Design the support that seats a vacuum pump, or its tank, on top of a horizontal 76.2 mm square beam of a crane frame. Taking the beam's centre line as datum, the machine's feet have four M8 bolts at 100 mm each way along the beam and 106 mm each way across it. Two M8 U-bolts grip the beam from below; their legs come up 43 mm each side of the centre line, and the U-bolts stand 70 mm each side of the middle. The pump is the heavier load, 20 kg with its filter, and it vibrates. At worst its whole weight rests on the feet of one side. We need 1,000 a year for a dry workshop.

A flat plate does this job, since both bolt patterns lie in one plane. It measures 300 by 240 mm, which leaves 14 mm from the outer bolt centres to the long edges and 50 mm to the short ones. All eight holes are 9 mm, for M8.

With 200 N on one side, the plate bends about the beam's edge, 106 − 38 = 68 mm away. That is 13.6 N m on a section modulus of 300 × 6.35² / 6 = 2,016 mm³, or 7 MPa. The 6.35 mm thickness is therefore well above what strength asks.

S235 plate is laser cut in one pass, holes included, with no bends or welds. The corners have a 10 mm radius so that nobody is cut on them overhead. The plate is tumbled and then zinc plated.

The part in build123d (millimetres):

```python
"""Shelf. x runs along the beam; z = 0 is the plate's underside, which lies on the beam, 38.1 above its centre line."""

from build123d import *

X, Y, Z = Vector(1, 0, 0), Vector(0, 1, 0), Vector(0, 0, 1)
UP, DOWN = (Align.CENTER, Align.CENTER, Align.MIN), (Align.CENTER, Align.CENTER, Align.MAX)
SIDES = (-1, 1)


def four(x, y):
    """The corners of a rectangle about the origin."""
    return [(i * x, j * y) for i in SIDES for j in SIDES]


CLEAR = {3: 3.4, 4: 4.5, 5: 5.5, 6: 6.6, 8: 9, 10: 11, 12: 13}
THIN_PLATE = 6.35
SHELF, SHELF_BOLTS, U_BOLT_X, U_BOLT_Y = (300, 240), four(100, 106), 70, 43


def at(x, y, z, way=Z, across=None):
    """A place whose z axis points that way."""
    way = Vector(way)
    return Location(Plane((x, y, z), across or (Y if abs(way.X) > 0.99 else X - way * way.X), way))


def drill(places, d, depth):
    with Locations(*places):
        Cylinder(d / 2, abs(depth), align=DOWN if depth > 0 else UP, mode=Mode.SUBTRACT)


def on_z(z, spots=((0, 0),), way=Z, about=(0, 0)):
    return [at(about[0] + x, about[1] + y, z, way) for x, y in spots]


def rounded(size, radius, plane=Plane.XY):
    with BuildSketch(plane) as sketch:
        RectangleRounded(*size[:2], radius)
    return sketch.sketch


def flat_plate(size, thickness, corner, *patterns):
    """A cut plate on z = 0 with patterns of holes (spots, diameter)."""
    with BuildPart() as plate:
        extrude(rounded(size, corner), thickness)
        for spots, d in patterns:
            drill(on_z(thickness, spots), d, thickness)
    return plate.part


result = flat_plate(SHELF, THIN_PLATE, 10, (four(U_BOLT_X, U_BOLT_Y), CLEAR[8]), (SHELF_BOLTS, CLEAR[8]))
```
